Fins and doors of an undersea vehicle turn on the same oil-filled actuator. This part closes its output end, carries the outer shaft bearing and houses the seals. Six per vehicle, 18 a year.

Take z = 0 at the reducer's seat, pointing outward.
- Case: face at z = 14, outside 184, bore 149, O-ring of 156 in the face. At radius 85 it has four M5 threads and, turned by 45°, four through holes for the M6 mounting screws.
- Turning or standing inside: diameter 147 to z = 11, screw heads within 141 to z = 16, diameter 115 to z = 24, shaft flange with heads within 86 to z = 40.
- Bearing: 62 outside, z = 45 to 59. It must float along the shaft and may push sideways with 4 kN.
- Shaft: 32 where it leaves. A lip seal and a face seal's seat, both 52 outside, fill z = 66 to 82.

The oil stands 0.5 bar over the sea; outside is seawater.

Bearing and seals must run true to the case, so this is a turned part. I take 6061-T6 and anodise it against the sea.

A flange 184 mm across and 18 mm thick closes on the case's O-ring. A spigot of 148.94 mm enters the 149 mm bore by 2.5 mm and centres the head. Inside, the hollow steps down from 143 to 118 and 96 mm, and clears the screw heads, the reducer and the shaft's flange in turn.

The 62 mm bearing seat is 15.5 mm long. It leaves the bearing 0.5 mm before the shoulder, so it can float. At 4 kN the seat sees 4,000 / (62 × 14) = 4.6 MPa. Seat and spigot are cut in one chucking, and the 52 mm seal bore in the second. A web with a 38 mm hole parts bearing and seals and stops the lip seal.

The neck round the seals is 76 mm across, so 12 mm of wall stays round them. Four M5 clearance holes close the head, and four M6 holes pass the mounting screws.

CAD program (CadQuery, mm):

```python
"""Actuator head."""

import cadquery as cq

CASE_D = 184
CASE_TOP = 14
CASE_BOLT_R = 85
HEAD_FLANGE = 32
WAVE_D = 147
OUT_BEARING_Z = 45
OUT_SEAL_Z = 66
CLEAR = {3: 3.4, 4: 4.5, 5: 5.5, 6: 6.6, 8: 9, 10: 11, 12: 13.5, 16: 17.5}


def clear(m, start):
    return (
        cq.Workplane("XY", origin=(0, 0, HEAD_FLANGE))
        .polarArray(CASE_BOLT_R, start, 360, 4)
        .circle(CLEAR[m] / 2)
        .extrude(CASE_TOP - HEAD_FLANGE)
    )


def chamfered(corners):
    """(diameter, z, chamfer) corners as (r, z) points."""
    points, out = [cq.Vector(c[0] / 2, c[1]) for c in corners], []
    for k, (p, c) in enumerate(zip(points, corners)):
        if len(c) > 2:
            out += [p + (points[(k + s) % len(points)] - p).normalized() * c[2] for s in (-1, 1)]
        else:
            out.append(p)
    return [(p.x, p.y) for p in out]


def lathe(corners):
    return cq.Workplane("XZ").polyline(chamfered(corners)).close().revolve(360, (0, 0, 0), (0, 1, 0))


ACTUATOR_HEAD = [
    (CASE_D, CASE_TOP, 0.5),
    (CASE_D, HEAD_FLANGE, 1),
    (116, HEAD_FLANGE),
    (116, 52, 3),
    (76, 52),
    (76, OUT_SEAL_Z + 16, 1),
    (52, OUT_SEAL_Z + 16, 0.8),
    (52, OUT_SEAL_Z),
    (38, OUT_SEAL_Z),
    (38, 62),
    (55, 62),
    (55, OUT_BEARING_Z + 14.5),
    (62, OUT_BEARING_Z + 14.5),
    (62, OUT_BEARING_Z - 1, 0.5),
    (96, OUT_BEARING_Z - 1),
    (96, 26.5),
    (118, 26.5),
    (118, 19),
    (143, 19),
    (143, 11.5),
    (WAVE_D + 1.94, 11.5, 0.5),
    (WAVE_D + 1.94, CASE_TOP),
]
HEAD_SCREWS, MOUNT_SCREWS = clear(5, 45), clear(6, 0)

head = lathe(ACTUATOR_HEAD).cut(HEAD_SCREWS).cut(MOUNT_SCREWS)

result = head
```
